- Presses on the smooth back of a banded belt to keep a tiller's track drive tight.
- Datum: the belt's centreline. The belt is 36 mm wide and may wander a little.
- The roller turns on two sealed ball bearings 6202 (35 mm outside, 11 mm wide), with their outer faces 22 mm each side of the datum.
- A spacer, 21 mm across and 22 mm long, stands still between the bearings' inner rings.
- Belt speed is 14.4 m/s.
- The belt presses with about 500 N.
- Dust and damp under the hood; nobody greases it.
- 300 needed a year.

The belt runs on its flat back, so the roller is a plain cylinder without grooves. At 44 mm long it leaves 4 mm beside the belt at each edge for wander. A diameter of 90 mm holds the speed to 14.4 / (π x 0.09) = 51 turns a second, about 3,050 rpm.

It is turned from S235 bar and zinc-plated. At this quantity a casting would need a pattern and still have to be turned.

Each end has a 35 mm seat, 11 mm deep, so the bearings finish flush. The 30 mm bore between them leaves a 2.5 mm shoulder for each outer ring and clears the 21 mm spacer. With the belt centred, each bearing carries 250 N, so the load is not what will wear it out. The outer corners are broken so that they cannot cut the belt.

CAD program (CadQuery, mm):

```python
"""Tensioner roller. It turns about Z and stands on z = 0 with one end; the belt's centreline is at z = 22."""

import cadquery as cq

BEARINGS = {6202: (15, 35, 11)}
EDGE = 0.5
ROLLER_BACK_D = 90
TENSIONER_SPAN = (-250, -206)

span = TENSIONER_SPAN

length, (_, seat, width) = span[1] - span[0], BEARINGS[6202]

part = (
    cq.Workplane("XY")
    .circle(ROLLER_BACK_D / 2)
    .extrude(length)
    .faces(">Z")
    .workplane()
    .cboreHole(30, seat, width)
    .faces("<Z")
    .workplane()
    .hole(seat, width)
)

# square outer corners get a lead-in chamfer
part = part.edges("<Z or >Z").chamfer(EDGE)
part = part.edges(cq.selectors.RadiusNthSelector(0)).chamfer(EDGE)

result = part
```
